Once a surge arrester sits in its closed telecom tray, its replaceable plug shows only its front. We need the marking for that face, with the plug's type and voltage, so that the installer fetches the right spare.

The face is moulded PBT, 17.5 mm wide and 45 mm high. It bulges forwards along its height with a radius of 253 mm and is practically straight across its width. Take the face's centre as datum. A window 6.5 mm wide lies on the centreline, from 15.7 to 18.4 mm above the datum. A red flag appears there when the plug is worn, so nothing may cover it. The side edges are rounded from 8.35 mm either side of the centreline, and the bottom edge from about 20.7 mm below the datum.

The marking carries no load, but fingers brush it when the plug is changed. It works from -40 to 80 °C. We build 40,000 arresters a year, each with one such marking.

The marking must follow a slightly curved face and leave the flag's window open. I use a self-adhesive label, die-cut from 0.1 mm polyester film.

- **Curve:** it is cut flat and takes the face's curve as it is stuck on. Bending it to a radius of 253 mm strains its surface by only 0.1 / (2 × 253) = 0.02 %, so it needs no forming.
- **Width:** 15.4 mm leaves 0.65 mm on each side before the edge roundings. Film that ran onto a rounding would tend to lift there, where fingers could catch it.
- **Height:** 30.7 mm, with the label's middle about 3.1 mm below the face's centre. Its top edge is then 3.4 mm below the window, so a label stuck on slightly too high still leaves the flag in view. At the bottom, about 2.2 mm remain before the rounding.

The outline is a rectangle with all four corners rounded to a radius of 2 mm. Fingers brush the label when the plug is changed, and a square corner would peel first.

The part in CadQuery (millimetres):

```python
"""Front label, x forwards and z up. The origin is the middle of its back, about 3.1 below the face's centre."""

import math

import cadquery as cq

PLUG_H = 45
CAP_BULGE = 1
FRONT_R = (PLUG_H / 2) ** 2 / (2 * CAP_BULGE)
LABEL_T = 0.1
FRONT_LABEL = (15.4, 30.7)
CORNER_R = 2  # a square corner would peel first


def arc_x(radius, z):
    return math.sqrt(radius**2 - z**2) - FRONT_R


half_h = FRONT_LABEL[1] / 2
x_in = arc_x(FRONT_R, half_h)
x_out = arc_x(FRONT_R + LABEL_T, half_h)

label = (
    cq.Workplane("XZ")
    .moveTo(x_in, -half_h)
    .threePointArc((0, 0), (x_in, half_h))
    .lineTo(x_out, half_h)
    .threePointArc((LABEL_T, 0), (x_out, -half_h))
    .close()
    .extrude(FRONT_LABEL[0] / 2, both=True)
)

# The die's outline, seen from the front
outline = cq.Workplane("YZ").rect(*FRONT_LABEL).extrude(CAP_BULGE, both=True).edges("|X").fillet(CORNER_R)

result = label.intersect(outline)
```
